- The sprung rear catch of a clipless pedal: it snaps over a cleat's tail, holds against a pull, and lets go when the heel twists.
- Datum: its pivot pin, 3.9 mm in diameter, between lugs 33.2 mm apart.
- Cleat tab: 8 mm wide, corners rounded to 1 mm, top 12.3 mm above the pin, reaching from 0.1 mm ahead to 1.9 mm behind it. The sole is 15 mm above the pin.
- Body stops: ledges ahead of the pin, 0.7 mm below it; walls below the pin, about 2 mm ahead. Swing 13°.
- An M4 adjusting screw passes 7.4 mm above the pin, sloping 22° down to the rear when shut. It pulls the jaw forward by a 7.8 mm head, whose underside has a 4.2 mm square, 0.4 mm high, to click as it turns. Its nut, 11 mm wide with a 2.6 mm pointer, travels 3.6 mm inside and must be visible but not turn.
- 400 N upward; release at 12 to 18° of heel turn.
- Mud, steel rubbing. 120,000 a year.

Pull must hold and twist must open, so the lip stands almost over the pin. Its edge is at most 0.3 mm ahead, which gives a straight pull at most 400 × 0.3 = 120 Nmm to open it with. For the twist, a notch in the front skirt has a 35° cam on each side. The turning tab climbs one and pushes the lip back.

The material is C45 sheet, 2.2 mm, pressed, annealed between strokes, hardened and electrocoated. One sheet forms the roof, front skirt, tail and two ears. The front curves down, so a cleat stepping on it wedges it open.

Ears with 4.2 mm holes ride on the pin. Each has a toe that meets the ledge when shut and a heel that meets the wall at 13°.

The tail takes the screw through a 4.5 mm hole, with a 0.3 mm bead for clicks. A 3.6 mm window guides the pointer between ticks. Two more holes let mud out.

The model, in CadQuery:

```python
"""Jaw, about the pivot pin's axis, y forward and its roof level; shut, it is turned 22 degrees, front up.

PIVOT_Y, PIVOT_Z, HEEL_WALL_Y, LEDGE_Z and ARCH_Z are measured from the pedal's axis.
"""

from math import cos, hypot, radians, sin, tan
import cadquery as cq

DRAFT = 2
PIVOT_Y, PIVOT_Z = -17, 3.7
HEEL_WALL_Y = 14.8
LEDGE_Z = 3
HOOK_T = 2.2
ARCH_Z = 18.2
SCREW_HOLE = 4.5
JAW_TILT, JAW_SWING = 22, 13
JAW_T, JAW_H, JAW_X, TAIL_Y, TAIL_X = 2.2, 14.9, 16.2, -11, 5.5
ARM_REAR, ARM_FRONT, EAR_R, EAR_HOLE = -3.5, 1.8, 4.2, 4.2
STOP_W, STOP_PLAY, TOE_L, HEEL_L = 3, 0.1, 8.2, 6.5
FRONT = [(0, 4.1, 15), (10.5, 6.6, 8), (20, 5.5, 0), (20, 14, 0)]  # it bends down to a skirt, and leads the cleat in
SKIRT_Z, FRONT_Z, SIDE_Y = 8.4, 4.6, 10
LIP_Z, EDGE_Y, CAM, CAM_LEAN, CAM_Y, CREST_X, CREST_Y = ARCH_Z - HOOK_T - PIVOT_Z, 0.3, 35, 8, -3.3, 10.9, 2.5
CREST = [(CREST_X, CREST_Y, 2), (14, CREST_Y, 0), (14, 6, 0)]
LAND_Y, LAND = 4.6, [(6, 11.1, 0), (9.5, 8, 0)]  # it blunts the cams' inner edges
BEAD_H = 0.3  # a bead down the tail, over which the tension screw clicks
BEAD = [(0.9, 0, 0), (0.3, -BEAD_H, 0)]
JAW_SECTION = [(JAW_X, -14, 0), (JAW_X, 7.2, 5), (10.1, JAW_H, 5)]
JAW_SIDE = [(-12, 16, 0), (-12, 0, 0), (-8, 0, 0), (-8, 10.5, 0), (ARM_REAR, 10.5, 0), (ARM_REAR, 0, 0),
            (ARM_FRONT, 0, 0), (ARM_FRONT, SKIRT_Z, 1.5), (8, SKIRT_Z, 0), (8, 16, 0)]
JAW_PLAN = [(TAIL_X, -12, 0), (TAIL_X, ARM_REAR, 5), (13.8, ARM_REAR, 0), (13.8, -7, 0), (18, -7, 0), (18, 9, 0)]
TAIL = [(TAIL_X, 2.8, 4.5), (TAIL_X, JAW_H, 0)]
WINDOW = [(1.8, -7, 1), (1.8, 1.2, 1)]
MUD_HOLE = [(1.7, 1.8, 1), (8.3, -1.9, 1.5), (9, 2.9, 1.8)]
TICKS, TICK_PITCH, TICK_X, TICK_Y, TICK_L, TICK_W, TICK_DEPTH = 5, 1.3, 3.1, -2.7, 1.6, 0.6, 0.25
ADJUST_Z = 7.4
BUTTON_D = 7.8
WING_Z = 9.5


def rounded(outline, corners):
    """An outline with rounded corners, drawn on a workplane."""
    for i, (x, y, r) in enumerate(corners):
        corner = cq.Vector(x, y)
        back = (cq.Vector(*corners[i - 1][:2]) - corner).normalized()
        ahead = (cq.Vector(*corners[(i + 1) % len(corners)][:2]) - corner).normalized()
        half = back.getAngle(ahead) / 2
        start = corner + back * (r / tan(half))
        outline = outline.lineTo(start.x, start.y) if i else outline.moveTo(start.x, start.y)
        if r:
            middle = corner + (back + ahead).normalized() * (r / sin(half) - r)
            end = corner + ahead * (r / tan(half))
            outline = outline.threePointArc((middle.x, middle.y), (end.x, end.y))
    return outline.close()


def both_sides(corners):
    """A whole outline from its right half."""
    return corners + [(-x, y, r) for x, y, r in reversed(corners) if x]


def jaw_form(inset=0.0):
    """The solid that the jaw's outer face lies on, with scale and bead; inset by the thickness, its inner face."""
    section = rounded(cq.Workplane("XZ", origin=(0, SIDE_Y, 0)), both_sides(JAW_SECTION))
    front = rounded(cq.Workplane("XY", origin=(0, 0, FRONT_Z)), both_sides(FRONT))
    if inset:
        section = section.offset2D(-inset)
        front = front.offset2D(inset)
    form = section.extrude(SIDE_Y - TAIL_Y - inset)
    form = form.faces("<Y").edges(">Z").fillet(1.5 * JAW_T - inset)
    form = form.cut(front.extrude(JAW_H))
    top_front = cq.selectors.NearestToPointSelector((0, FRONT[0][1] - inset, JAW_H - inset))
    form = form.edges(top_front).fillet(2 * JAW_T - inset)
    ticks = (
        cq.Workplane("XY", origin=(0, TICK_Y, JAW_H - TICK_DEPTH))
        .rarray(2 * TICK_X, TICK_PITCH, 2, TICKS)
        .rect(TICK_L, TICK_W)
        .extrude(2 * TICK_DEPTH)
    )
    bead = rounded(
        cq.Workplane("XY", origin=(0, TAIL_Y + inset, ADJUST_Z + BUTTON_D / 2)), both_sides(BEAD)
    ).extrude(JAW_SECTION[0][1] + inset - ADJUST_Z - BUTTON_D / 2)
    return form.cut(ticks).union(bead)


def notch():
    """The room for the cleat's tab: level under the lip, and leaning so that the cams stand upright at the release."""
    normal = cq.Vector(0, sin(radians(JAW_TILT)), cos(radians(JAW_TILT)))
    lean = cq.Vector(0, sin(radians(JAW_TILT + CAM_LEAN)), cos(radians(JAW_TILT + CAM_LEAN)))
    lip = cq.Plane(origin=normal * LIP_Z, xDir=(1, 0, 0), normal=normal)
    room = rounded(cq.Workplane("XZ", origin=(0, LAND_Y, 0)), both_sides(LAND)).extrude(JAW_T)
    for rear, height in ((CAM_Y, -9), (EDGE_Y, 3)):  # under the lip, and in front of it
        corners = both_sides([(CREST_X - (CREST_Y - rear) / tan(radians(CAM)), rear, 0), *CREST])
        outline = rounded(cq.Workplane(lip), corners).val()
        room = room.union(cq.Workplane(obj=cq.Solid.extrudeLinear(outline, [], lean * height)))
    return room


toe_z = LEDGE_Z - PIVOT_Z + STOP_PLAY
heel_y = -HEEL_WALL_Y - PIVOT_Y - PIVOT_Z * tan(radians(DRAFT)) - STOP_PLAY
jaw = jaw_form().cut(jaw_form(JAW_T))

# arm and ear; the toe stops the jaw shut, the heel stops it open
toe = (
    cq.Workplane("XY")
    .box(40, TOE_L, STOP_W, centered=(True, False, False))
    .edges("|X")
    .fillet(0.8)
    .translate((0, 0, toe_z))
    .rotate((0, 0, 0), (1, 0, 0), -JAW_TILT)
)
heel = (
    cq.Workplane("XY")
    .box(40, STOP_W, HEEL_L, centered=(True, False, False))
    .edges("|X")
    .fillet(1.2)
    .translate((0, heel_y - STOP_W, -HEEL_L))
    .rotate((0, 0, 0), (1, 0, 0), DRAFT - JAW_TILT - JAW_SWING)
)
side = (
    cq.Workplane("YZ", origin=(-20, 0, 0))
    .circle(EAR_R)
    .extrude(40)
    .union(toe)
    .union(heel)
    .union(rounded(cq.Workplane("YZ", origin=(-20, 0, 0)), JAW_SIDE).extrude(40))
)
side = (
    side.edges("|X")
    .filter(lambda e: abs(hypot(e.Center().y, e.Center().z) - EAR_R) < 0.01)
    .fillet(0.8)
    .cut(cq.Workplane("YZ", origin=(-20, 0, 0)).circle(EAR_HOLE / 2).extrude(40))
)
jaw = jaw.intersect(side)

# the tail's width
jaw = jaw.intersect(rounded(cq.Workplane("XY", origin=(0, 0, -20)), both_sides(JAW_PLAN)).extrude(40))

# end of the tail, and the hole for the tension screw
tail_plane = cq.Plane.named("XZ", origin=(0, TAIL_Y + JAW_T, 0))
tail_end = (
    cq.Workplane(tail_plane)
    .rect(2 * TAIL_X + 2, 2 * WING_Z)
    .extrude(JAW_T + BEAD_H)
    .cut(rounded(cq.Workplane(tail_plane), both_sides(TAIL)).extrude(JAW_T + BEAD_H))
)
screw_hole = cq.Workplane(tail_plane).center(0, ADJUST_Z).circle(SCREW_HOLE / 2).extrude(JAW_T + BEAD_H)
jaw = jaw.cut(tail_end).cut(screw_hole)

mud_hole = rounded(cq.Workplane("XY", origin=(0, 0, JAW_H)), MUD_HOLE).extrude(-3 * JAW_T)
window = rounded(cq.Workplane("XY", origin=(0, 0, JAW_H)), both_sides(WINDOW)).extrude(-3 * JAW_T)
jaw = jaw.cut(mud_hole).cut(mud_hole.mirror("YZ")).cut(window)
jaw = jaw.cut(notch())

result = jaw
```
